A gyro board in a small quadcopter has to float, because the rotors shake the frame at 375 Hz in a hover and 475 Hz at full throttle. We need the soft mount that sits at each of its four fixing points, 120,000 a year.

Take the board's underside as zero. The board is 0.8 thick, weighs about 4 g with its parts, and has a 4.0 mm hole at each point. A round plastic post runs through the hole's middle from a ceiling at +3.8 down to its tip at -3.4. It is 2.8 across at the tip and widens toward the ceiling by 0.7° a side. A second, rigid board closes the space at -3.4.

Connectors leave a circle of 7 mm free round the post. The mounts go into the board first; then the board is pushed onto all four posts at once, tips entering from the ceiling's side. Temperatures run from 10 °C to about 75 °C.

The mount must stay soft from a cool room to a hot board, so I mould it in liquid silicone, which comes in very soft grades. It is a sleeve that buttons into the board and slips over the post.

A 4.0 mm waist, 0.8 high, fits the hole, with 5.0 mm shoulders on both sides. One end tapers to 3.8 mm and so finds its way through the hole. If the bore followed the post there, about 0.55 mm of rubber would be pinched between hole and post, and so thin a layer is stiff sideways. The bore therefore stays 3.2 mm across past the waist, down to -2.0. That leaves 0.4 mm of wall, about 0.15 mm clear of the post all round, and keeps the board from bearing on the post through it.

The sleeve is 7.6 mm long in a 7.2 mm space. Ceiling and lower board each squeeze it by 0.2 mm, so the gyro board can't rattle.

Four posts must enter together. The bore therefore has a 3.8 mm mouth above that relieved length, and below it tapers as the post does. It touches only when it is home, and the push stays light. The soft rubber stretches off the mould's pin and out of the waist.

In a common 30 Shore A silicone (about 1.1 MPa) the mount wouldn't isolate. Each sleeve would be about 7 N/mm stiff along its post, so 4 g on four of them would resonate near 420 Hz, amid the rotors' 375 to 475 Hz. The resonance must lie well under 375/√2 = 265 Hz. I therefore choose a gel-soft grade of at most 0.2 MPa, about 40 on the Shore 00 scale. Each sleeve is then about 1.25 N/mm stiff, which brings the resonance along the post down to about 180 Hz, and lets through about a third of the shake in a hover. So soft a rubber clings and tears more easily, so the sleeves are wetted with isopropyl alcohol to slip through the board's holes.

The model, in FreeCAD:

```python
"""Damper. A sleeve on a post; origin on the flight board's underside. Its pointed end goes through the board, which buttons into its waist.
Its bore is flared where the post enters, relieved past the board, and then tapers as the post does, so that it touches only when it is home.
Gel-soft liquid silicone, 0.2 MPa at most."""

import math
import FreeCAD as App
import Part
from FreeCAD import Vector

DRAFT = 0.7
BELLY_Z = 9
BELLY_T = 1
CEILING = BELLY_Z - BELLY_T
POST_D = 2.8
LEAD_IN = 0.3
FLIGHT_Z = 4.2
FLIGHT_T = 0.8
VIDEO_Z = 0.8
DAMPER_D, DAMPER_WAIST, DAMPER_NOSE, DAMPER_RELIEF, DAMPER_SQUEEZE = 5, 4, 3.8, 3.2, 0.2


def lean(height, draft=DRAFT):
    """How far a drafted wall of that height leans."""
    return abs(height) * math.tan(math.radians(draft))


low, high, outer, waist = VIDEO_Z - FLIGHT_Z - DAMPER_SQUEEZE, CEILING - FLIGHT_Z + DAMPER_SQUEEZE, DAMPER_D / 2, DAMPER_WAIST / 2
seat_top, relief = -2 - LEAD_IN, DAMPER_RELIEF / 2  # relieved past the waist, so that the board doesn't bear on the post
profile = [(POST_D / 2, low), (DAMPER_NOSE / 2, low), (outer, low / 2), (outer, 0), (waist, 0), (waist, FLIGHT_T), (outer, FLIGHT_T), (outer, high), (relief + LEAD_IN, high),
           (relief, high - 2 * LEAD_IN), (relief, seat_top + LEAD_IN), (POST_D / 2 + lean(seat_top - low), seat_top)]
points = [Vector(x, 0, z) for x, z in profile]
damper = Part.Face(Part.makePolygon(points + points[:1])).revolve(Vector(0, 0, 0), Vector(0, 0, 1), 360)

result = damper
Part.show(result)
```
